A drone's 0.09 kg camera has to hang ahead of its body, clear of the plate that carries it; 150 brackets a year. All distances are forward from the craft's centre. The plate's flat underside ends at 167 mm and has M3 nuts 23 mm to either side of the centre line, at 145 and 157 mm. On that line, at 148 mm, a rubber grommet 15 mm across lets the camera's lead down. The camera hangs on four soft M3 dampers in a 38 mm square round the point at 226 mm; together they give 1.3 N/mm upright, and the bracket must be much stiffer than they are. In handling, someone may lean on its free end with 100 N.

Everything lies in one plane, so a flat plate does it: laser-cut, with no bends. It is 62 mm wide, 124 mm long and 3 mm thick.

A notch from the rear, 28 mm wide, clears the grommet and its lead. Two windows take about 17 g out of 65 g. The narrowest section, beside the larger window, is 22 mm wide. Even if the whole 69 mm from screws to camera were that narrow, the plate would give 32 N/mm, some 25 times the dampers' stiffness, so the dampers alone set how the camera swings.

The 100 N decides the alloy. On the free end, 84 mm from the narrow section, it causes 8.4 N m / 33 mm³ = 255 MPa, and the section through the front screws sees about as much. That is close to the yield of 6061 and about half that of 7075.

The part in build123d (millimetres):

```python
"""Camera bracket."""

from build123d import *

CLEAR = {2.5: 2.7, 3: 3.4, 4: 4.5, 5: 5.5, 6: 6.6, 8: 8.2}
BRACKET_T = 3
RADAR_LEAD_Y = 20
GROMMETS = [(0, -148), (122, 0), (-122, 0), (90, RADAR_LEAD_Y)]
CAMERA_Y, CAMERA_DAMPERS, BRACKET_Y, BRACKET_W = -226, 19, (-262, -138), 62
BRACKET_SCREWS = [(x, y) for x in (-23, 23) for y in (-145, -157)]


def cross(x, y):
    """The four places at plus and minus x and y."""
    return [(a * x, b * y) for a in (-1, 1) for b in (-1, 1)]


def span(x0, x1, y0, y1, radius=0, mode=Mode.ADD):
    """A rectangle between its limits, in the sketch that is being built."""
    with Locations(((x0 + x1) / 2, (y0 + y1) / 2)):
        if radius:
            RectangleRounded(abs(x1 - x0), abs(y1 - y0), radius, mode=mode)
        else:
            Rectangle(abs(x1 - x0), abs(y1 - y0), mode=mode)


def round_holes(points, d):
    with Locations(*points):
        Circle(d / 2, mode=Mode.SUBTRACT)


CAMERA_POSTS = [(x, CAMERA_Y + y) for x, y in cross(CAMERA_DAMPERS, CAMERA_DAMPERS)]

with BuildPart() as bracket:
    with BuildSketch():
        span(-BRACKET_W / 2, BRACKET_W / 2, *BRACKET_Y, 3)
        span(-14, 14, GROMMETS[0][1] - 12, 0, 4, Mode.SUBTRACT)
        span(-13, 13, CAMERA_Y - 26, CAMERA_Y + 12, 4, Mode.SUBTRACT)
        span(-20, 20, CAMERA_Y + 27, CAMERA_Y + 52, 4, Mode.SUBTRACT)
        round_holes(BRACKET_SCREWS + CAMERA_POSTS, CLEAR[3])
    extrude(amount=BRACKET_T)

result = bracket.part
```
